A drone's battery is switched on by a small switch on its circuit board, and this piece carries the finger's push to it through the lid. Measured from the lid's outer face, the lid is 2.5 mm thick with a 12 mm hole, and the switch's top lies 19.9 mm down, on the hole's axis. The switch moves by about half a millimetre. Rain, dust and spray must stay out, also after years of sun, and a gloved finger has to find the place. It is to be fitted by hand without tools or glue; 20,000 packs are built a year.

Sealing, springing back and snapping into a hole are three jobs for one soft piece. Silicone does them all and stays supple in sun and cold, so I mould it in one shot.

The head is 15 mm across and covers the 12 mm hole by 1.5 mm all round. Under the lid a bead of 13.2 mm holds it, and the part below tapers to 11.6 mm so that it can be pushed in by thumb. The groove between head and bead is 2.2 mm wide, 0.3 mm less than the lid's thickness, so it grips the lid and makes the seal. In a groove of 2.5 mm nothing would squeeze the silicone, and with the usual scatter of both parts a gap could open and let the rain in.

A stem, 4.8 mm at the root and 4 mm at the tip, reaches down 19.9 mm to the switch. Round it a ring 2 mm wide is hollowed from below, up to a skin of about 1.4 mm. This skin gives under the finger, while the rim stays still.

The stem is long and soft, so it shortens under the push as well. It can also bow aside before the switch clicks: at 50 Shore A, about 2.5 MPa, it does so at 1.1 to 2.2 N, depending on how firmly the skin holds its root, and small switches often need 2 N. At 70 Shore A it bears about twice as much, so I start the test there. The hardness of the silicone has to be matched to the switch by test.

The model, in OpenSCAD:

```openscad
// Power button. z = 0 is the top of the lid; the stem reaches the switch on the board.

$fn = 96;

CASE_WALL = 2.5;
BUTTON_GRIP = 0.3;  // the groove is so much narrower than the lid is thick: it grips the lid and seals
BUTTON_STEM = 19.9;

BUTTON_RADIUS = 7.5;
BUTTON_TOP = 2;     // height at the centre
BUTTON_EDGE = 1.5;  // height at the rim, before rounding
RIM_ROUND = 1;

// Start to end of the arc between the sloping top and the side
function rim_arc(r, steps = 24) =
    let (
        slope = atan((BUTTON_TOP - BUTTON_EDGE) / BUTTON_RADIUS),
        x = BUTTON_RADIUS - r,
        z = BUTTON_TOP - x * tan(slope) - r / cos(slope)
    )
    [for (k = [0 : steps])
        let (angle = (90 - slope) * (1 - k / steps))
        [x + r * cos(angle), z + r * sin(angle)]];

module button() {
    rotate_extrude()
        polygon(concat(
            [[0, BUTTON_TOP]],
            rim_arc(RIM_ROUND),
            [
                [BUTTON_RADIUS, 0],
                [6, 0],
                [6, BUTTON_GRIP - CASE_WALL],
                [6.6, BUTTON_GRIP - CASE_WALL],
                [5.8, -4],
                [4.6, -4],
                [4.4, 0.4],
                [2.4, 0.4],
                [2, -BUTTON_STEM],
                [0, -BUTTON_STEM]
            ]
        ));
}

button();
```
